- First driven wheel in a small servo's reducer, turning at 3,440 rpm.
- Driven by the motor's brass pinion: 10 teeth, module 0.3, shift +0.35, teeth thinned by 0.018 mm, at 9.3 mm centres. Reduction 5.2:1.
- Both centres stand in moulded plastic and may come out about 0.08 mm too close; the mesh must not bind.
- Fixed on a 12-tooth steel pinion, module 0.3, shift +0.35, whose teeth are thinned by 0.018 mm and turned down to Ø3.9 mm over a 1 mm seat, between a shoulder and ends that are staked over.
- Torque passed on: 0.041 N m with the output blocked.
- The next gear turns 0.55 mm above the seat.
- 50,000 a year, greased.

5.2 times ten teeth makes 52, and a shift of −0.35 answers the pinion's +0.35 to keep the centres at 9.3 mm. The tip diameter is 15.99 mm.

The load is tiny: 0.041 N m is about 5.3 N at the teeth. A flat disc 1 mm thick fills the seat and sees some 70 MPa at the roots by estimate, so brass is ample and needs no web or hub. It is parted from bar, broached and hobbed.

Centres that may close ask for room in the mesh. I thin this wheel's teeth by 0.07 mm, since the pinion's narrow tips can't spare it, and hob 0.024 deeper so that tips don't touch roots.

The hole has the form of the pinion's stubs, 0.03 mm tight, so teeth carry the torque and the press fit centres the wheel. A lead-in at one face starts the press.

The part in FreeCAD (millimetres):

```python
"""First wheel."""

import FreeCAD as App
import Part
from FreeCAD import Vector
from math import acos, atan, cos, pi, radians, sin, sqrt, tan

STAGES = {1: (0.3, (10, 0.35, 0.018), (52, -0.35, 0.07)),
          2: (0.3, (12, 0.35, 0.018), (48, -0.35, 0.07)),
          3: (0.3, (12, 0.35, 0.018), (48, -0.35, 0.07)),
          4: (0.5, (10, 0.4, 0.018), (33, -0.2, 0.045))}
PRESSURE_ANGLE = 20
INFEED = 0.024  # of the hob past full depth: it clears the mate's tips, and gives part of the thinning
ROOT_SPREAD, ROOT_RISE = 0.6, 0.07  # where a root's floor turns into its fillet, as shares of the root's half width and height


class Teeth:
    """Involute teeth as a hob cuts them, 2.25 modules deep and the infeed more."""

    def __init__(self, module, count, shift, thinning):
        self.module, self.count, self.shift, self.thinning = module, count, shift, thinning
        self.mesh_r = module * (count / 2 + shift)
        self.tip_d = 2 * (self.mesh_r + module)
        self.root_d = self.tip_d - 4.5 * module - 2 * INFEED
        self.base_d = module * count * cos(radians(PRESSURE_ANGLE))

    def flank(self, steps=4, to_d=None):
        """(radius, half the tooth's angle) from the root's fillet to the tip, or to a smaller diameter."""
        angle = radians(PRESSURE_ANGLE)
        thickness = self.module * (pi / 2 + 2 * self.shift * tan(angle)) - self.thinning
        half = thickness / (self.module * self.count) + tan(angle) - angle
        foot, tip = (tan(acos(self.base_d / d)) for d in (max(self.root_d + 0.6 * self.module, self.base_d), to_d or self.tip_d))
        rolls = [foot + (tip - foot) * k / steps for k in range(steps + 1)]
        return [(self.base_d / 2 * sqrt(1 + t * t), half - t + atan(t)) for t in rolls]


PINION = {k: Teeth(m, *pinion) for k, (m, pinion, wheel) in STAGES.items()}
WHEEL = {k: Teeth(m, *wheel) for k, (m, pinion, wheel) in STAGES.items()}
BROACH_PILOTS = {2: 3.4, 3: 3.4, 4: 4.7}
STUB_DS = {2: 3.9, 3: 3.9, 4: 5.6}
GRIP = 0.03  # interference of the stubs in the wheel
WHEEL_1_W = 1


def polar(r, a):
    return Vector(r * cos(a), r * sin(a), 0)


def spline(points):
    curve = Part.BSplineCurve()
    curve.interpolate(points)
    return curve.toShape()


def tooth_outline(teeth):
    """A gear's section, one tooth on +X."""
    flank, pitch = teeth.flank(), 2 * pi / teeth.count
    root, (foot, foot_a), (tip, tip_a) = teeth.root_d / 2, flank[0], flank[-1]
    gap = pitch / 2 - foot_a
    hollow = [(foot, gap), (root + ROOT_RISE * (foot - root), ROOT_SPREAD * gap)]
    hollow = [(r, -half) for r, half in hollow] + [(root, 0)] + hollow[::-1]
    edges = []
    for a in (k * pitch for k in range(teeth.count)):
        edges += [
            spline([polar(r, a - half) for r, half in flank]),
            Part.Arc(polar(tip, a - tip_a), polar(tip, a), polar(tip, a + tip_a)).toShape(),
            spline([polar(r, a + half) for r, half in flank[::-1]]),
            spline([polar(r, a + pitch / 2 + half) for r, half in hollow]),
        ]
    return Part.Face(Part.Wire(edges))


def broach_points(stage):
    """The hole that takes a pinion's stubs: their form, smaller by the interference."""
    teeth = PINION[stage]
    flank = [(r, half - GRIP / 2 / r) for r, half in teeth.flank(2, STUB_DS[stage] - GRIP)]
    tooth = [(r, -half) for r, half in flank] + flank[::-1]
    return [polar(r, 2 * pi * k / teeth.count + a) for k in range(teeth.count) for r, a in tooth]


def broached_hole(part, stage, top):
    """Cuts the hole for a pinion's stubs down from top, where the ribs between them have a lead-in."""
    pilot, mouth = BROACH_PILOTS[stage] / 2, STUB_DS[stage] / 2 - GRIP
    points = broach_points(stage)
    hole = Part.Face(Part.makePolygon(points + points[:1]))
    part = part.cut(hole.extrude(Vector(0, 0, top)))
    part = part.cut(Part.makeCylinder(pilot, top))
    return part.cut(Part.makeCone(0, mouth, mouth, Vector(0, 0, top - mouth)))


stage = 1
width = WHEEL_1_W

wheel = tooth_outline(WHEEL[stage]).extrude(Vector(0, 0, width))
wheel = broached_hole(wheel, stage + 1, width)

result = wheel
Part.show(result)
```
